In a pipetting robot, a holder slides 4.5 mm along hardened 5 mm pins, guided at two stations on the arm, and this part forms one station. The upper pin's axis lies 4.5 mm off the arm's flat face; at one station a second pin, 24 mm below and at the same distance, keeps the holder from swinging. The pins are pressed in separately and may not be quite parallel or exactly 24 mm apart. The arm has two M3 threads, 4 mm above and below the midpoint between the pins. When a hand pushes the pipette over, expect 50 N sideways on the upper pin and 75 N on the lower, with play of a few hundredths; the surroundings leave 9 mm along the pins, 34 mm in height and 7 mm beyond the pin axes. The yearly need is 800.

The pins' errors shape this part. Two long bores would jam on pins that aren't parallel, so the upper pin runs in an eye only 4 mm long, and the lower one in a fork that is open downwards. The fork stops the swing but lets the spacing vary. Both are 5.03 mm wide.

Bronze CuSn12 runs well on hardened steel with little or no oil. The pressure is low in the eye: 50 N on 5 x 4 mm is 2.5 MPa. In the fork the round pin bears on a flat side along a line, where 75 N over 4 mm peaks at over 400 MPa by Hertz's formula. The bronze yields at about 150 MPa, so it beds in there: a strip 0.25 mm wide brings the pressure down to 75 MPa and is only 0.003 mm deep, little beside the play. The fork's free prong is 3 mm thick and sees about 38 MPa; the other, 2 mm thick, is backed by the arm.

The body is a milled block, 8 mm wide in the middle for the two sunk M3 screws, and narrowed to 4 mm where the pins run. At 33 mm high and 10 mm deep it stays inside the opening over the whole slide. The eye is reamed to size, and one shape serves both stations.

The part in FreeCAD (millimetres):

```python
"""Guide bush. The holder slides in the short eyes of two bushes, and the fork of the rear one keeps it upright; its pins need not be parallel."""

import FreeCAD as App
import Part
from FreeCAD import Vector

ARM_X = (-31, -21)
PIN_X = -16.5
GUIDE_D = 5
GUIDE_Z = (105, 81)
BUSH = (10, 8, 33)
BUSH_LAND = 4
JOURNAL_PLAY = 0.03
CLEAR = {2: 2.4, 3: 3.4, 4: 4.5}
RIGHT = Vector(1, 0, 0)
AFT = Vector(0, 1, 0)
BOTH = (-1, 1)


def about(middle, size):
    return middle - size / 2, middle + size / 2


BUSH_HOLES = [Vector(ARM_X[1] - PIN_X, 0, side * 4) for side in BOTH]


def block(x, y, z):
    return Part.makeBox(x[1] - x[0], y[1] - y[0], z[1] - z[0], Vector(x[0], y[0], z[0]))


def drilled(shape, points, way, d, depth):
    """The shape with holes that start at the points and run against the way."""
    return shape.cut([Part.makeCylinder(d / 2, depth, point, way * -1) for point in points])


def counterbored(shape, points, way, d, depth, grip):
    """Clearance holes for ISO 4762 screws, which clamp the last of the depth."""
    shape = drilled(shape, points, way, CLEAR[d], depth)
    return drilled(shape, points, way, 1.5 * d + 1.5, depth - grip)


(thick, wide, high), seat, eye, bore = BUSH, ARM_X[1] - PIN_X, (GUIDE_Z[0] - GUIDE_Z[1]) / 2, GUIDE_D + JOURNAL_PLAY
bush = block((seat, seat + thick), about(0, wide), about(0, high / 2))
bush = bush.fuse(block((seat, seat + thick), about(0, BUSH_LAND), about(0, high))).removeSplitter()
bush = drilled(bush, [Vector(0, wide / 2, eye)], AFT, bore, wide)

fork = block(about(0, bore), about(0, wide), (-high, 3 - eye))
fork = fork.makeFillet(2.2, [e for e in fork.Edges if e.BoundBox.YLength > wide / 2])
bush = bush.cut(fork)

bush = counterbored(bush, [point + RIGHT * thick for point in BUSH_HOLES], RIGHT, 3, thick, 5)

result = bush
Part.show(result)
```
